The black nose of a cream toy bulldog, a separate piece so that no one has to paint it.
- Datum: the middle of its seat in the face. The seat is flat, faces straight ahead and lies between the hanging lips.
- Seat: about 5.7 mm wide, reaching 2 mm above the datum and 2.5 mm below it.
- A hole 1.88 mm wide runs straight back from the datum, through the face's wall and into the hollow head. The wall is about 1.6 mm thick there.
- It must sit upright without a jig, look like a broad, short bulldog nose with nostrils, and have no sharp edge.
- Needed: 300,000 a year. Dry indoor use.

Black ABS gives the colour right through and takes the same solvent glue as an ABS face. The outline is broad at the top and narrows downward, 5.6 mm wide and 4.4 mm high. Because it isn't round, the seat itself keeps the nose upright.

From that outline the body closes in rings to a blunt front, 2.7 mm out. The first ring is barely smaller than the base, so the sides rise almost square from the seat and then round over, with no edge to catch a finger. Two nostrils are hollows of 0.7 mm radius, 1.25 mm either side of the middle. They open forward, so the mould needs no slide. Their centres lie 2.7 mm out, level with the nose's front, so each hollow is widest at its mouth. With centres 2.45 mm out, about 0.2 mm behind the inner rims, those rims would overhang by 0.03 mm and drag in the mould. The hollows are about 0.5 mm deep.

A stem 1.8 mm thick and 2.8 mm long goes through the hole with 0.04 mm of glue gap all round and stands about 1.2 mm into the hollow head, where surplus glue stays out of sight.

The model, in CadQuery:

```python
"""Nose."""

import cadquery as cq

STEM_D, STEM_L = 1.8, 2.8
NOSE_L = 2.7
NOSE_OUTLINE = [(0, 2), (2, 1.6), (2.8, 0.3), (1.9, -1.3), (0, -2.4), (-1.9, -1.3), (-2.8, 0.3), (-2, 1.6)]
NOSTRIL_AT, NOSTRIL_R = (-NOSE_L, 1.25, 0), 0.7  # centred level with the front, so that no rim overhangs


def closed(points):
    points = [cq.Vector(*p) for p in points]
    return cq.Wire.assembleEdges([cq.Edge.makeSpline(points, periodic=True, parameters=list(range(len(points) + 1)))])


def nose_outline(size=1, x=0):
    return closed([(x, y * size, z * size) for y, z in NOSE_OUTLINE])


nose = cq.Workplane(
    obj=cq.Solid.makeLoft(
        [nose_outline(size, -NOSE_L * way) for size, way in ((1, 0), (0.985, 0.3), (0.9, 0.58), (0.7, 0.81), (0.4, 0.95), (0.08, 1))]
    )
)

x, y, z = NOSTRIL_AT
nostrils = cq.Workplane("YZ", origin=(x, 0, 0)).pushPoints([(y, z), (-y, z)]).sphere(NOSTRIL_R)
stem = cq.Workplane("YZ").circle(STEM_D / 2).extrude(STEM_L)

result = nose.cut(nostrils).union(stem)
```
